We need the piece that holds the fixed contact of a breaker pole, feeds it from the trip coil and leads the arc away from it.

Take the coil's axis and the top face of its iron yoke as datums.
- Yoke: 12 mm wide, reaching from 5.7 behind the axis to 8 ahead. A 4.0 mm neck on the axis passes through both pieces and is riveted over to 5 mm. Case ribs 12.1 apart locate both.
- Coil lead: 1.6 mm wire parallel to the axis, 7.0 behind it and 5.15 to one side, ending 5.6 above the yoke.
- Contact tip: 4 x 4 mm, underside 8.0 above the yoke, centre 10.0 behind.
- Arc plates: a stack whose front face is 10.5 behind, from yoke level to 18 below. The arc needs a path down along it.
- Liners above the stack are 6.6 apart.

It carries 16 A, and 70,000 A²s in a fault. Make 1,500,000 a year.

The current path and the arc's path meet at the tip, so one bent copper strip does both, and the arc crosses no joint once it is off the tip.

From the rivet the strip runs back along the yoke, rises past the coil lead and turns level under the tip. It then folds down as a horn, returns forward and drops along the stack as a runner, 1.3 mm from the first plate. The runner ends 16 mm below the yoke's top.

The foot and upright are 12 mm wide: the ribs then hold the foot as they hold the yoke, and the upright reaches the lead, which lies flat on its rear face. Tip seat, horn and runner narrow to 6 mm, to pass between the liners.

At 1 mm thick the narrow part has 6 mm²: 2.7 A/mm² at 16 A, and about 10 K of warming in the fault. Inside bend radii equal the thickness, so a progressive die can form it. The rivet hole is 4.1 mm.

The part in FreeCAD (millimetres):

```python
"""Contact carrier.

X runs forward, Y up and Z across. The coil's axis stands at X = 33, Z = 0, and the yoke's top face lies at Y = -6.
"""

import FreeCAD as App
import Part
from FreeCAD import Vector

HEIGHT = 90
TOP = HEIGHT / 2
SLIP = 0.1
MOUTH_X = (16, 24)
PLATE_X = MOUTH_X[1]
PLATE_T = 1.2
STRIP_W = 6
WIDE = 12
COIL_AT = Vector(33, -15.4, 0)
COIL_WIRE = 1.6
LEAD_X = PLATE_X + PLATE_T + COIL_WIRE
YOKE_TOP = -6
NECK_D = 4
NECK_HOLE = NECK_D + SLIP
CARRIER_T = 1
CARRIER_LEG = 1.2
TIP_AT = (23, 2)
RUNNERS_X = (1.9, 24.3)
HORN_X = 19
CARRIER_X, CARRIER_FOOT, CARRIER_SEAT = LEAD_X + CARRIER_T / 2, YOKE_TOP + CARRIER_T / 2, TIP_AT[1] - CARRIER_T / 2
CARRIER_LINE = [(COIL_AT.x + 4.5, CARRIER_FOOT), (CARRIER_X, CARRIER_FOOT), (CARRIER_X, CARRIER_SEAT), (HORN_X, CARRIER_SEAT),
                (HORN_X, -2), (RUNNERS_X[1], -5.5), (RUNNERS_X[1], -22)]


def band(line, thickness):
    """The edge view of a bent strip; the inside radius is one thickness."""
    points = [Vector(x, y, 0) for x, y in line]
    radius = 1.5 * thickness
    edges, start, last = [], None, None
    # up the left side of the line, then back along the other
    for path in (points, points[::-1]):
        normals = [Vector(a.y - b.y, b.x - a.x, 0).normalize() for a, b in zip(path, path[1:])]
        begin = path[0] + normals[0] * (thickness / 2)
        if start is None:
            start = begin
        else:
            edges.append(Part.LineSegment(last, begin).toShape())
        last = begin
        for corner, n0, n1 in zip(path[1:-1], normals, normals[1:]):
            turn = 1 if n0.cross(n1).z > 0 else -1
            centre = corner + (n0 + n1) * (turn * radius / (1 + n0.dot(n1)))
            reach = thickness / 2 - turn * radius
            first = centre + n0 * reach
            middle = centre + (n0 + n1).normalize() * reach
            edges.append(Part.LineSegment(last, first).toShape())
            last = centre + n1 * reach
            edges.append(Part.Arc(first, middle, last).toShape())
        end = path[-1] + normals[-1] * (thickness / 2)
        edges.append(Part.LineSegment(last, end).toShape())
        last = end
    edges.append(Part.LineSegment(last, start).toShape())
    return Part.Face(Part.Wire(edges))


strip = band(CARRIER_LINE, CARRIER_T)
strip.translate(Vector(0, 0, -WIDE / 2))
carrier = strip.extrude(Vector(0, 0, WIDE))

depth = WIDE - STRIP_W / 2
for z in (STRIP_W / 2, -WIDE):
    carrier = carrier.cut(Part.makeBox(LEAD_X - CARRIER_T - CARRIER_LEG, TOP, depth, Vector(0, 0, z)))
    carrier = carrier.cut(Part.makeBox(LEAD_X - CARRIER_T, TOP, depth, Vector(0, -TOP, z)))

neck = Part.makeCylinder(NECK_HOLE / 2, 3 * CARRIER_T,
                         Vector(COIL_AT.x, YOKE_TOP - 1.5 * CARRIER_T, 0), Vector(0, 1, 0))
carrier = carrier.cut(neck).removeSplitter()

result = carrier
Part.show(result)
```
